- Drives a spindle by flat belt from a servo motor; 40 needed a year.
- The spindle must reach 10,000 rpm with the motor below 6,000, and keep at least 0.6 N m of the motor's rated 1.27 N m. Peak motor torque is 3.8 N m.
- Datum: the free end of the motor shaft, z = 0, toward the motor.
- Shaft: 14 mm diameter. Key 5 mm wide, its top 9 mm from the axis, from z = 3.5 to 21.5.
- Belt: 10 mm wide, 1 mm thick, centred at z = 7. The spindle's pulley is 24 mm.
- Motor mounting plate: underside at z = 22, with a 50 mm bore. The motor's face inside it is at z = 27.
- Dry, clean cabinet air.

Speed asks for a pulley of at least 41 mm, and torque for no more than 51 mm. At 48 mm the ratio is 49/25 = 1.96: the motor turns at 5,100 rpm for 10,000, and the spindle gets 1.27 / 1.96 = 0.65 N m before losses.

The pulley is turned from 6061, which keeps its inertia low. The rim is 14 mm wide for the 10 mm belt and crowned by 0.25 mm on the radius, so the belt runs back to the middle without flanges.

A 30 mm hub extends to z = 23. It covers the whole key, enters the plate's bore by 1 mm and stays 4 mm off the motor. At peak torque the key presses with 3.8 / 0.007 = 543 N on about 36 mm², or 15 MPa, which is light for this alloy. The keyway is broached, and an M4 set screw bears on the key to stop the pulley sliding.

CAD program (build123d, mm):

```python
"""Motor pulley."""

from build123d import *

UP = (0, 0, 1)
RIGHT = (1, 0, 0)
BACK = (0, 1, 0)
ORIGIN = (0, 0, 0)
CUT = Mode.SUBTRACT
MOTOR_SHAFT = 14
MOTOR_PULLEY = 48
SET_SCREW_Z = 18.5
PULLEY_W = 14
CROWN = 0.25
MOTOR_HUB = 30
MOTOR_PULLEY_L = 23
KEYWAY = (5, 9.3)


def facing(at, way, across=None):
    """A place whose z points along way."""
    return Location(Plane(origin=at, x_dir=across or (BACK if abs(way[0]) > 0.9 else RIGHT), z_dir=way))


def block(x0, x1, y0, y1, z0, z1, mode=Mode.ADD):
    with Locations(((x0 + x1) / 2, (y0 + y1) / 2, (z0 + z1) / 2)):
        Box(abs(x1 - x0), abs(y1 - y0), abs(z1 - z0), mode=mode)


def boss(d, length, points=(ORIGIN,), way=UP, mode=Mode.ADD):
    with Locations(*[facing(p, way) for p in points]):
        Cylinder(d / 2, length, align=(Align.CENTER, Align.CENTER, Align.MIN), mode=mode)


def drill(d, depth, points=(ORIGIN,), way=UP):
    boss(d, depth, points, way, CUT)


def turned(*profile, mode=Mode.ADD):
    """A profile of (radius, z) turned about z; a third number makes the way to that point an arc that bulges so far."""
    with BuildSketch(Plane.XZ) as outline:
        with BuildLine():
            for a, b in zip(profile, (*profile[1:], profile[0])):
                SagittaArc(a[:2], b[:2], -b[2]) if len(b) > 2 else Line(a[:2], b)
        make_face()
    revolve(outline.sketch, Axis.Z, mode=mode)


def crowned(d):
    """The rim that keeps a flat belt in its middle."""
    return [(d / 2 - CROWN, 0), (d / 2 - CROWN, PULLEY_W, CROWN)]


hub, bore, top = MOTOR_HUB / 2, MOTOR_SHAFT / 2 + 0.01, MOTOR_PULLEY_L
with BuildPart() as p:
    turned((bore, 0), *crowned(MOTOR_PULLEY), (hub, PULLEY_W), (hub, top - 0.5), (hub - 0.5, top), (bore + 0.3, top), (bore, top - 0.3))
    block(-KEYWAY[0] / 2, KEYWAY[0] / 2, 0, KEYWAY[1], 0, top, CUT)  # DIN 6885
    drill(4, hub, [(0, 0, SET_SCREW_Z)], BACK)  # M4

result = p.part
```
